A ball nut drives a tray table through this cross piece. Heights count from the screw's axis, widths from its middle.

- Nut: body 24 mm, flange 40 mm, four M4 holes on a 32 mm circle at 45°.
- Two upright cheeks, inner faces 177.3 mm apart, have M5 clearance holes at heights 27 and 62.
- Rail feet rise to height 7.7 on both sides; their inner faces are 146 mm apart.
- The bed lies 33 mm below the axis, a cover 93 mm above.
- Rubber buffers, 20 mm across, stand at axis height, 45 mm either side, at both ends of travel. They must strike this piece.
- Peak thrust 1080 N, both ways.
- Ten pieces a year.

The piece has to reach the cheeks above the rail feet and hold the nut between them, which gives a T shape. The upper band runs the full 177.3 mm at heights 15 to 75, 7.3 mm over the feet. A tab 116 mm wide drops to 22 mm below the axis. It clears each foot by 15 mm, and the buffers land wholly on it.

It is milled from 19.05 mm 6061-T6 plate. The nut's 24 mm seat is bored, and the M4 holes are tapped through. With 1080 N in the middle of the span, the bending moment is 48 N m. The section left beside the bore has 4400 mm³, so the stress is 11 MPa.

The thickness also gives the M5 threads in the ends good walls. The T's inside corners have 8.5 mm radii for the cutter.

The part in build123d (millimetres):

```python
"""Nut web, lying on its back: y is the height from the screw's axis, and the nut's flange seats on z = 0."""

import itertools
import math
from build123d import *

RIGHT, BACK, UP = Vector(1, 0, 0), Vector(0, 1, 0), Vector(0, 0, 1)
LEFT = -RIGHT
BELOW = (Align.CENTER, Align.CENTER, Align.MAX)


def pair(half, mid=0):
    return mid - half, mid + half


def grid(*values):
    """Every point whose x, y and z are among these values."""
    return list(itertools.product(*(v if isinstance(v, tuple) else (v,) for v in values)))


T13 = 12.7
T19 = 19.05
PITCH = {3: 0.5, 4: 0.7, 5: 0.8, 6: 1, 8: 1.25, 12: 1.75}
CORE = {3: 2.5, 4: 3.3, 5: 4.2, 6: 5, 8: 6.8, 12: 10.2}
TAP_DEPTH = {3: 8, 4: 12, 5: 14, 6: 16, 8: 20}
LEAD_IN = 0.5
MILL_RADIUS = 8.5  # the T's inside corners
NUT_D = 24
NUT_HOLES = grid(*[pair(32 / 2 / math.sqrt(2))] * 2)
SHUTTLE_RAIL_X = 95
WEB_SCREWS = (27, 62)


def at(point, up=UP, x=None):
    """A place whose z points along up."""
    return Location(Plane(origin=point, z_dir=up, x_dir=x or (BACK if abs(up.X) > 0.5 else RIGHT)))


def spots(points, up=UP, x=None):
    return [at(p, up, x) for p in points]


def level(points, z, shift=(0, 0)):
    """Points of a plan, shifted and set at a height."""
    return [(x + shift[0], y + shift[1], z) for x, y in points]


def block(x, y, z, radius=0, axis=Axis.Z, mode=Mode.ADD):
    """A box between limits, its edges along axis rounded."""
    with BuildPart(mode=Mode.PRIVATE) as box:
        with Locations((sum(x) / 2, sum(y) / 2, sum(z) / 2)):
            Box(*(abs(b - a) for a, b in (x, y, z)))
        if radius:
            fillet(box.edges().filter_by(axis), radius)
    add(box.part, mode=mode)


def drill(d, depth, points=((0, 0, 0),), up=UP, lead=0):
    """Holes into the face that looks along up, with a lead-in chamfer if given."""
    with Locations(*spots(points, up)):
        Cylinder(d / 2, depth, align=BELOW, mode=Mode.SUBTRACT)
        if lead:
            Cone(d / 2, d / 2 + lead, lead, align=BELOW, mode=Mode.SUBTRACT)


def tap(m, points, up=UP, through=0):
    """Metric coarse threads: through a thickness, or blind with three pitches of core hole beyond."""
    drill(m, through or TAP_DEPTH[m], points, up)
    if not through:
        drill(CORE[m], TAP_DEPTH[m] + 3 * PITCH[m], points, up)


def nut_seat():
    """The piece is screwed tight to the cheeks with the nut run up to the screw's bearing at the motor end."""
    drill(NUT_D, T19, lead=LEAD_IN)  # H7
    tap(4, level(NUT_HOLES, 0), through=T19)


half = SHUTTLE_RAIL_X - T13 / 2
with BuildPart() as web:
    block(pair(half), (15, 75), (-T19, 0))
    block(pair(58), (-22, 15), (-T19, 0))
    fillet([e for e in web.edges().filter_by(Axis.Z).group_by(Axis.Y)[1] if abs(e.center().X) < half - 1], MILL_RADIUS)
    nut_seat()
    for side in (LEFT, RIGHT):
        tap(5, grid(side.X * half, WEB_SCREWS, -T19 / 2), side)

result = web.part
```
